When a sheet jams in a suction feeder, the operator turns its camshaft by hand, with the drive switched off. This needs a small wheel on the shaft's free end, beside a rotary air valve.

- Shaft: 15 mm diameter. Its end stands 9 mm out of the valve's rotor and is tapped M6 for a cap screw.
- Key: 5 mm wide, 2 mm above the shaft's surface. It reaches 6 mm out of the rotor.
- The rotor slides on the shaft, and the wheel must also keep it from coming off.
- The fixed valve body is 66 mm across, and its end is 2 mm behind the rotor's face.
- Torque by hand: up to 2 N m.
- The wheel turns at up to 120 rpm in normal running, near hoses and hands, so nothing on its rim may catch.
- One per machine, 120 a year.

A wheel that spins in normal running should be a smooth disc without spokes or a handle. I turn it from aluminium 6061-T6 and chrome it. It is 64 mm across, just inside the valve body's outline, with rounded edges. For 2 N m the hand pushes with 2 / 0.032 = 63 N at the rim.

The disc is 16 mm thick. From the rotor's side a 15 mm bore goes in 9 mm, exactly as far as the shaft stands out. Behind it a 4 mm web with a 6.6 mm hole takes the M6 screw. The screw pulls the web onto the shaft's end, and the wheel's inner face then stops the rotor.

A keyway 5 mm wide is milled 7 mm deep from that face, 1 mm more than the key reaches. So the key carries the torque, and the screw only holds the wheel on.

The outer face is hollowed by 3 mm round the screw's head.

The model, in OpenSCAD:

```openscad
// Handwheel. z runs along the shaft, toward the valve, from a zero inside the machine:
// the wheel's outer face is at -143, the shaft's end at -136, the rotor's face at -127
// and the valve body's end at -125. The key is on the +x side.

$fn = 180;

KEY_WIDTH = 5;  // DIN 6885, for a 15 mm shaft
VALVE_END = -125;
HANDWHEEL_END = -143;
RIM_RADIUS = 32;
RIM_FILLET = 2;

function polar(radius, degrees, centre = [0, 0]) =
    centre + radius * [cos(degrees), sin(degrees)];

// Points of a quarter circle that starts at an angle.
function quarter(radius, start, centre, steps = 24) =
    [for (k = [0 : steps]) polar(radius, start + 90 * k / steps, centre)];

// A slot round two circles of one radius.
module link(a, b, radius) {
    hull()
        for (centre = [a, b])
            translate(centre) circle(radius);
}

// Corners are (radius, z).
module wheel() {
    rotate_extrude()
        polygon(concat(
            [[3.3, HANDWHEEL_END + 3], [24, HANDWHEEL_END + 3], [26, HANDWHEEL_END]],
            quarter(RIM_FILLET, -90, [RIM_RADIUS - RIM_FILLET, HANDWHEEL_END + RIM_FILLET]),
            quarter(RIM_FILLET, 0, [RIM_RADIUS - RIM_FILLET, VALVE_END - 2 - RIM_FILLET]),
            [[7.5, VALVE_END - 2], [7.5, HANDWHEEL_END + 7], [3.3, HANDWHEEL_END + 7]]
        ));
}

difference() {
    wheel();

    // keyway
    translate([0, 0, HANDWHEEL_END + 9])
        linear_extrude(VALVE_END - HANDWHEEL_END - 9)
            link([0, 0], [10, 0], KEY_WIDTH / 2);
}
```
